This housing closes the rear of a 55 mm square servo motor against dust and strong water jets (IP66) and carries its floating bearing (10 x 22 x 6, 94 N), encoder and two cable sockets. All stations run rearwards from its joint with the stator housing; seen from behind, x runs right from the axis, y up, and angles from x towards y. The stator housing has a 48 mm bore, M3 threads at (±21.3, ±16.4) and a 2 mm dowel at (22.8, −22.8). The bearing spans −4 to +2 mm, with 1.5 mm of wave washer and shim behind it. The 36 mm encoder hangs on a spring plate, screwed M2.5 at x = ±21.2, station 9.5. Sockets stand on a flat 27.5 mm above the axis, at x = ±14.1, station 13.5, each with an 11.8 mm pilot and four M2.5 screws on a 19.8 mm square. Lead plugs, 4.4 mm thick and up to 10.9 mm long over their ribs and barbs, pass at radius 17.2, at 60° and 110°. The cover sits at station 32.5 and takes M2.5 screws at (±22.8, ±22.8), and an earth wire needs an M3 screw. 8000 a year.

Posts, bosses and a deep room in one piece call for die casting, in A380. Machining is kept to the spigot and bearing seat, turned in one chucking so that they run true, the back, the top pad and the holes.

The bearing seat is 22.02 mm, so the outer ring can slide. A 22.8 mm groove at its end lets the split wave washer spring out and keep the shim in during assembly. An arc-shaped window, 7.7 mm wide, lets the lead plugs through the floor.

The four M3 screws sit inside, but their holes meet the joint outside the spigot's O-ring. Each hole therefore has a recess for its own small O-ring. The top wall is 4 to 5 mm thick and the socket screws' holes are 5.25 mm deep, so a lug under the middle of the pad keeps the inner four blind; the corner bosses do the same for the outer ones.

The model, in CadQuery:

```python
"""Rear housing. z runs rearward from the joint with the stator housing, y up.

REAR_AT, REAR_BEARING_AT and SOCKET_AT count from the motor's mounting face, 104 ahead of that joint.
"""

import math
import cadquery as cq

FRAME = 55
HALF = FRAME / 2
STOCK = 0.5  # machining stock on the die castings
CAST_R = 0.8  # inside corners of the die castings
LEAD = 0.5  # lead-in of bores and spigots
SLIP = 0.05  # play of a spigot in its bore
PITCH = {2: 0.4, 2.5: 0.45, 3: 0.5}
CLEAR = {2: 2.4, 2.5: 2.9, 3: 3.4}
DOWEL_HOLE_D = 2.2
DOWEL_HOLE = 3.5
GLAND_W = 2
GLAND_DEEP = 1.15
GLAND_AT = 1.4
SPIGOT_L = 5
FLANGE_T = 9
SEAT_PLAY = 0.02  # the bearing's outer ring slips into its H7 seat and floats there
IN_DRAFT = 3
HOUSING_L = 95
STATOR_BORE = 48
REAR_SCREW = (21.3, 16.4)
REAR_DOWEL = (22.8, -22.8)
REAR_AT, REAR_L, REAR_DRAFT = FLANGE_T + HOUSING_L, 32.5, 0.9
REAR_TOP_R, REAR_BOTTOM_R, PAD_STOCK = 2, 5, 0.8
ROOM_W, ROOM_H, ROOM_DRAFT, ROOM_R, SHELF = 49, 47, 1.8, 2, 3.5  # encoder room and its floor
COVER_SCREW, COVER_BOSS_D = 22.8, 7
SPOT_D, SPOT_DEEP = 6, 0.3  # seats of the housing screws
SCREW_GLAND_D = 5.2
SCREW_GLAND_DEEP = 0.8
TROUGH_D, TROUGH_FLOOR, REAR_HUB_D, REAR_HUB_END, REAR_HUB_BORE = 42, -2, 27, 6, 16
REAR_BEARING, REAR_BEARING_AT = (10, 22, 6, 13.8), 100  # 6900-2RS C3
WAVE_H = 1.2
WAVE_GROOVE_D, WAVE_GROOVE_W = 22.8, 2.15  # the wave washer springs out into it and keeps the shim in
SHIM_T = 0.3
REAR_SEAT_END = REAR_BEARING_AT + REAR_BEARING[2] + WAVE_H + SHIM_T - REAR_AT
WINDOW_AT, WINDOW_W, WINDOW_FROM, WINDOW_TO = 17.6, 7.7, 42, 121  # the plugs' way through the floor, with 1 mm round them
POST_AT, POST_D, POST_TOP = 21.2, 6, 9.5  # carry the torque spring
EARTH_AT, EARTH_BOSS_D, EARTH_TOP = (15.5, -7.8), 8, 2
LUG_W, LUG_EDGE, LUG_TOP = 13.4, 21.1, 26.2  # keeps the holes of the four inner socket screws blind
SMALL_TAP, SMALL_DRILL = 5.5, 6.3  # M2.5 for cover and torque spring
PAD_TAP, PAD_DRILL, WIRE_HOLE_D = 4.5, 5.25, 12  # under the sockets
SOCKET_X = 14.1
SOCKET_AT = 117.5
BASE_SCREWS = 19.8


def slope(degrees):
    return math.tan(math.radians(degrees))


def corners(x, y):
    return [(x, y), (-x, y), (-x, -y), (x, -y)]


def polar(r, degrees):
    return r * math.cos(math.radians(degrees)), r * math.sin(math.radians(degrees))


def turned(points):
    """A closed outline of (r, z) or (r, z, corner radius), revolved about z."""
    outline = [p[:2] for p in points]
    section = cq.Sketch().polygon([*outline, outline[0]])
    for r, z, radius in (p for p in points if len(p) == 3):
        section = section.reset().vertices(cq.selectors.NearestToPointSelector((r, z, 0))).fillet(radius)
    return cq.Workplane("XZ").placeSketch(section.reset()).revolve(360, (0, 0, 0), (0, 1, 0))


def core_drill(size):
    return round(size - PITCH[size], 2)


def tapped(size, thread, drilled):
    """A blind tapped hole with the drill's point, from z = 0 down."""
    r = core_drill(size) / 2
    return turned([(0, 0), (size / 2, 0), (size / 2, -thread), (r, -thread), (r, -drilled), (0, -drilled - r / slope(70))])


def spigot_lathe_cut(d, face, way):
    """What is turned off round a spigot that stands on a face: the face, the seat, the O-ring's groove and the lead-in."""
    r, z = d / 2, lambda along: face + way * along
    return turned([(r, z(0)), (r, z(GLAND_AT)), (r - GLAND_DEEP, z(GLAND_AT)), (r - GLAND_DEEP, z(GLAND_AT + GLAND_W)), (r, z(GLAND_AT + GLAND_W)),
                   (r, z(SPIGOT_L - LEAD)), (r - LEAD, z(SPIGOT_L)), (r - LEAD, z(SPIGOT_L + 1)), (FRAME, z(SPIGOT_L + 1)), (FRAME, z(0))])


REAR_SCREWS = corners(*REAR_SCREW)
COVER_SCREWS = corners(COVER_SCREW, COVER_SCREW)
POSTS = [(POST_AT, 0), (-POST_AT, 0)]
SOCKETS = [(SOCKET_X, SOCKET_AT - REAR_AT), (-SOCKET_X, SOCKET_AT - REAR_AT)]
PAD_SCREWS = [(x + dx, z + dz) for x, z in SOCKETS for dx, dz in corners(BASE_SCREWS / 2, BASE_SCREWS / 2)]


def encoder_room():
    """The rear housing's hollow: a square room between four corner bosses, and a round trough inside the spigot, with a window for the plugs."""
    hub_foot = REAR_HUB_D / 2 + (REAR_HUB_END - TROUGH_FLOOR) * slope(IN_DRAFT)

    # the walls, and where the corner bosses meet them
    wall_x, wall_y, boss_r = ROOM_W / 2, ROOM_H / 2, COVER_BOSS_D / 2
    boss_x = COVER_SCREW - math.sqrt(boss_r**2 - (wall_y - COVER_SCREW) ** 2)
    boss_y = COVER_SCREW - math.sqrt(boss_r**2 - (wall_x - COVER_SCREW) ** 2)
    inner = COVER_SCREW - boss_r / math.sqrt(2)
    room = (
        cq.Workplane("XY", origin=(0, 0, REAR_L + STOCK))
        .moveTo(wall_x, -boss_y)
        .lineTo(wall_x, boss_y)
        .threePointArc((inner, inner), (boss_x, wall_y))
        .lineTo(-boss_x, wall_y)
        .threePointArc((-inner, inner), (-wall_x, boss_y))
        .lineTo(-wall_x, -boss_y)
        .threePointArc((-inner, -inner), (-boss_x, -wall_y))
        .lineTo(boss_x, -wall_y)
        .threePointArc((inner, -inner), (wall_x, -boss_y))
        .close()
        .offset2D(-ROOM_R)
        .offset2D(ROOM_R)
        .extrude(SHELF - REAR_L - STOCK, taper=ROOM_DRAFT)
        .faces("<Z")
        .edges()
        .fillet(CAST_R)
    )
    trough = turned([(0, TROUGH_FLOOR), (TROUGH_D / 2 - (SHELF - TROUGH_FLOOR) * slope(IN_DRAFT), TROUGH_FLOOR, CAST_R), (TROUGH_D / 2, SHELF), (0, SHELF)])
    hub = turned([(0, TROUGH_FLOOR - 1), (hub_foot + 1, TROUGH_FLOOR - 1), (hub_foot + 1, TROUGH_FLOOR), (hub_foot, TROUGH_FLOOR, CAST_R),
                  (REAR_HUB_D / 2, REAR_HUB_END), (0, REAR_HUB_END)])

    near, far, middle = WINDOW_AT - WINDOW_W / 2, WINDOW_AT + WINDOW_W / 2, (WINDOW_FROM + WINDOW_TO) / 2
    (from_x, from_y), (to_x, to_y) = polar(WINDOW_AT, WINDOW_FROM), polar(WINDOW_AT, WINDOW_TO)
    from_dx, from_dy = polar(WINDOW_W / 2, WINDOW_FROM - 90)
    to_dx, to_dy = polar(WINDOW_W / 2, WINDOW_TO + 90)
    window = (
        cq.Workplane("XY", origin=(0, 0, SHELF))
        .moveTo(*polar(far, WINDOW_FROM))
        .threePointArc(polar(far, middle), polar(far, WINDOW_TO))
        .threePointArc((to_x + to_dx, to_y + to_dy), polar(near, WINDOW_TO))
        .threePointArc(polar(near, middle), polar(near, WINDOW_FROM))
        .threePointArc((from_x + from_dx, from_y + from_dy), polar(far, WINDOW_FROM))
        .close()
        .extrude(-SHELF - SPIGOT_L - STOCK, taper=IN_DRAFT)
    )
    posts = (
        cq.Workplane("XY", origin=(0, 0, POST_TOP))
        .pushPoints([(POST_AT + POST_D / 2, 0), (-POST_AT - POST_D / 2, 0)])
        .slot2D(2 * POST_D, POST_D)
        .extrude(TROUGH_FLOOR - POST_TOP - 1, taper=-IN_DRAFT)
    )
    earth_boss = (
        cq.Workplane("XY", origin=(*EARTH_AT, EARTH_TOP))
        .circle(EARTH_BOSS_D / 2)
        .extrude(TROUGH_FLOOR - EARTH_TOP - 1, taper=-IN_DRAFT)
    )
    lug = (
        cq.Workplane("XY", origin=(0, ROOM_H / 2, LUG_TOP))
        .placeSketch(cq.Sketch().rect(LUG_W, ROOM_H - 2 * LUG_EDGE).vertices().fillet(ROOM_R / 2).reset())
        .extrude(-LUG_TOP - SPIGOT_L - 1, taper=-ROOM_DRAFT)
    )
    return room.union(trough).cut(hub).union(window).cut(posts).cut(earth_boss).cut(lug)


def rear_casting():
    """The rear housing as it leaves the die; the parting lies on its back."""
    front, spigot, seat_end = -SPIGOT_L - STOCK, STATOR_BORE / 2 + STOCK / 2, REAR_SEAT_END - STOCK
    seat, passage = REAR_BEARING[1] / 2 - STOCK / 2, REAR_HUB_BORE / 2 - STOCK / 2
    outline = (
        cq.Sketch()
        .rect(FRAME, FRAME + PAD_STOCK)
        .vertices(">Y")
        .fillet(REAR_TOP_R)
        .reset()
        .vertices("<Y")
        .fillet(REAR_BOTTOM_R)
        .reset()
    )
    back = cq.Workplane("XY", origin=(0, PAD_STOCK / 2, REAR_L)).placeSketch(outline)
    return (
        back.extrude(-REAR_L - STOCK, taper=REAR_DRAFT)
        .union(back.extrude(STOCK, taper=REAR_DRAFT))
        .union(turned([(0, front), (spigot, front), (spigot + SPIGOT_L * slope(IN_DRAFT), -STOCK), (0, -STOCK)]))
        .cut(encoder_room())
        .cut(turned([(0, front), (seat, front), (seat - (seat_end - front) * slope(IN_DRAFT), seat_end, CAST_R), (passage, seat_end),
                     (passage - STOCK / 2, REAR_HUB_END), (0, REAR_HUB_END)]))
    )


def rear_bore():
    """Seat of the floating bearing, and the encoder shaft's passage."""
    seat = (REAR_BEARING[1] + SEAT_PLAY) / 2
    return [(seat + LEAD, -SPIGOT_L), (seat, LEAD - SPIGOT_L), (seat, REAR_SEAT_END), (REAR_HUB_BORE / 2, REAR_SEAT_END), (REAR_HUB_BORE / 2, REAR_HUB_END + 1)]


# back, front and pad are milled flat
milled = cq.Workplane("XY").box(2 * FRAME, 2 * FRAME, REAR_L + SPIGOT_L, centered=(True, False, False)).translate((0, HALF - 2 * FRAME, -SPIGOT_L))
wave_groove = cq.Workplane("XY", origin=(0, 0, REAR_SEAT_END - WAVE_GROOVE_W)).circle(WAVE_GROOVE_D / 2).extrude(WAVE_GROOVE_W)
rear = (
    rear_casting()
    .intersect(milled)
    .cut(spigot_lathe_cut(STATOR_BORE - SLIP, 0, -1))
    .cut(turned([(0, -SPIGOT_L), *rear_bore(), (0, REAR_HUB_END + 1)]))
    .cut(wave_groove)
    .faces(">Z")
    .workplane(origin=(0, 0, REAR_L))
    .pushPoints(REAR_SCREWS)
    .cboreHole(CLEAR[3], SPOT_D, REAR_L - SHELF + SPOT_DEEP, REAR_L)
)
small_hole = tapped(2.5, SMALL_TAP, SMALL_DRILL)
for x, y in POSTS:
    rear = rear.cut(small_hole.translate((x, y, POST_TOP)))
for x, y in COVER_SCREWS:
    rear = rear.cut(small_hole.translate((x, y, REAR_L)))
rear = (
    rear.cut(cq.Workplane("XY", origin=(*EARTH_AT, EARTH_TOP)).circle(3 / 2).extrude(-EARTH_TOP - SPIGOT_L))
    .cut(cq.Workplane("XY").pushPoints(REAR_SCREWS).circle(SCREW_GLAND_D / 2).extrude(SCREW_GLAND_DEEP))
    .cut(cq.Workplane("XY").center(*REAR_DOWEL).circle(DOWEL_HOLE_D / 2).extrude(DOWEL_HOLE))
    .cut(cq.Workplane("XZ", origin=(0, HALF, 0)).pushPoints(SOCKETS).circle(WIRE_HOLE_D / 2).extrude(HALF - ROOM_H / 2 + 2))
)
pad_hole = tapped(2.5, PAD_TAP, PAD_DRILL).rotate((0, 0, 0), (1, 0, 0), -90)
for x, z in PAD_SCREWS:
    rear = rear.cut(pad_hole.translate((x, HALF, z)))

result = rear
```
